Used liner from a label feeder winds onto a spool that the operator pulls off by hand. Design the hub that carries and turns it.

The hub runs on a fixed shoulder screw, 8 × 40 mm, with a 13 mm head, standing out from a side plate; measure from that plate's face. A round belt, 3 mm thick and 255 mm long, drives it in a plane 16 mm out. The belt comes from a groove of 25 mm pitch diameter on the 30 mm feed roller, 95.6 mm away.

The spool is a tube, 22 mm bore, 40 mm outside and 110 mm long, with a 3 mm slot along its whole length. The slot is cut in from the outside, beside the bore: its middle plane passes 15.5 mm from the axis, and its floor is level with the axis. Liner runs from 28 to 133 mm out and may build up to 55 mm radius. The feeder's floor is 57 mm below the axis. 480 a year.

The liner must stay taut as the spool fills, so the hub should always try to run too fast and slip. With the same 25 mm pitch diameter as the roller's groove, even the empty 40 mm spool outruns the 30 mm roller. The belt's way is then 2 × 95.6 + 25π = 270 mm, so it is stretched by 6 %.

I turn the hub from acetal, which runs dry on the steel screw in an 8.1 mm bore. A flange of 55 mm radius guides the liner's edge and clears the floor by 2 mm. The spool starts at its face, 24 mm out.

The 21.9 mm nose slides into the spool for 40 mm. A groove in it takes an O-ring, whose grip holds the spool yet lets go by hand. A pin pressed into the flange enters the spool's slot and drives it. The screw's head is sunk inside the nose.

The model, in CadQuery:

```python
"""Spool hub. Turns on a shoulder screw. An O-ring on its nose holds the spool on, and a pin in its flange drives it.

z runs outward along the axis from the side plate's far face, 12 mm behind the face that the brief measures from.
"""

import cadquery as cq


def span(middle, size):
    return middle - size / 2, middle + size / 2


SHOULDER = {6: (5, 9.5, 10, 4.5), 8: (6, 11, 13, 5.5)}  # ISO 7379, by the shoulder: thread and its length, head and its height
FEEDER_T = 12
ROLLER_D = 30
WINDING_R = 55
SPOOL_BORE = 22
SPOOL_SLOT = (14, 17)
SPOOL_AXLE = (8, 40)
SPOOL_PIN = (2.5, 8)
HUB_FLANGE, HUB_END, HUB_RING, HUB_GROOVE = (31, 36), 76, (18.5, 2), span(44, 2.65)
CORD, CORD_X, CORD_R = 3, 28, 12.5  # the round belt that turns the spool


def cord_groove(r):
    floor, (near, far) = CORD_R - CORD / 2, span(CORD_X, CORD + 1)
    return [(r, near), (floor, near), (floor, far), (r, far)]


SPOOL_PIN_AT = (sum(SPOOL_SLOT) / 2, 5, HUB_FLANGE[1])

(d, long), r, nose, (back, face) = SPOOL_AXLE, ROLLER_D / 2, SPOOL_BORE / 2 - 0.05, HUB_FLANGE
near, head, groove = FEEDER_T + 0.2, FEEDER_T + long - 0.2, HUB_RING[0] / 2
hub = (
    cq.Workplane("XZ")
    .polyline([(0, near), (r, near), *cord_groove(r), (r, back), (WINDING_R, back), (WINDING_R, face), (nose, face), (nose, HUB_GROOVE[0]), (groove, HUB_GROOVE[0]),
               (groove, HUB_GROOVE[1]), (nose, HUB_GROOVE[1]), (nose, HUB_END - 1), (nose - 1, HUB_END), (0, HUB_END)])
    .close()
    .revolve(360, (0, 0), (0, 1))
    .faces(">Z").workplane()
    .cboreHole(d + 0.1, SHOULDER[d][2] + 1, HUB_END - head)
    .copyWorkplane(cq.Workplane("XY", origin=SPOOL_PIN_AT))
    .hole(SPOOL_PIN[0] - 0.05, face - back)
)

result = hub
```
